A radio receiver board in a small quadcopter hangs under the flat roof of a recess, and this part is what it hangs by. The board is 31 x 19 x 1 mm, weighs 2.4 g and carries parts 1.6 mm deep on its lower face. The recess is 31.6 x 19.6 mm and 3.8 mm deep. With the board's centre as datum, three pins rise along y = 8 through a roof slot that spans y = 7 to 9. They are soldered to a flight controller that floats softly above the roof, so the receiver must be free to move with it. Motor vibration reaches the roof at 250 Hz and more. One piece a year.

If the receiver were fixed hard to the roof, its pins would carry the motors' vibration straight into the flight controller. So it hangs on soft self-adhesive foam, cut from sheet, which lets both boards float together.

The thickness is 1 mm. Foam, board and parts then add up to 1 + 1 + 1.6 = 3.6 mm, which stays inside the 3.8 mm recess.

The foam is one square of 4 x 4 mm, in the middle of the board. Its edge lies at y = 2, 5 mm short of the pin slot, so it can't block the pins. The square keeps the sharp corners that the knife leaves. In all, 16 mm² of adhesive holds a board of 2.4 g.

A pad of 29 x 13 mm, which would fill most of the board beside the pins, would be too stiff to float it. Soft foam has a modulus of about 0.1 MPa, so 377 mm² of it, 1 mm thick, would give 38 N/mm, and 2.4 g on that resonates at about 630 Hz. To weaken vibration at 250 Hz, the resonance must lie below 250 / √2 = 177 Hz. The small square gives 1.6 N/mm and about 130 Hz.

The flight controller's own foam counts too, because the pins join the two boards. Left whole, it would hold both at about 450 Hz. So its designer is asked to cut it down to 16 mm² as well, as four squares of 2 x 2 mm at the corners of its 18.2 x 13 mm outline. Set that wide, they keep the flight controller level, and the soldered pins keep the receiver level with it, which one square in the middle can't do alone. The two foams together then give 3.2 N/mm. The bare flight controller, 26 x 20 x 0.8 mm of FR4, adds about 0.8 g, and 3.2 g on 3.2 N/mm resonates at about 160 Hz, still below 177 Hz. The pins also keep the receiver from dropping if its square comes unstuck.

CAD program (FreeCAD, mm):

```python
"""Receiver foam."""

import FreeCAD as App
import Part
from FreeCAD import Vector

FOAM_T = 1
RECEIVER_FOAM = (4, 4, FOAM_T)  # in the middle of the board; a pad as large as the board would be too stiff to float it


def foam(length, width, thickness):
    return Part.makeBox(length, width, thickness, Vector(-length / 2, -width / 2, 0))


result = foam(*RECEIVER_FOAM)
Part.show(result)
```
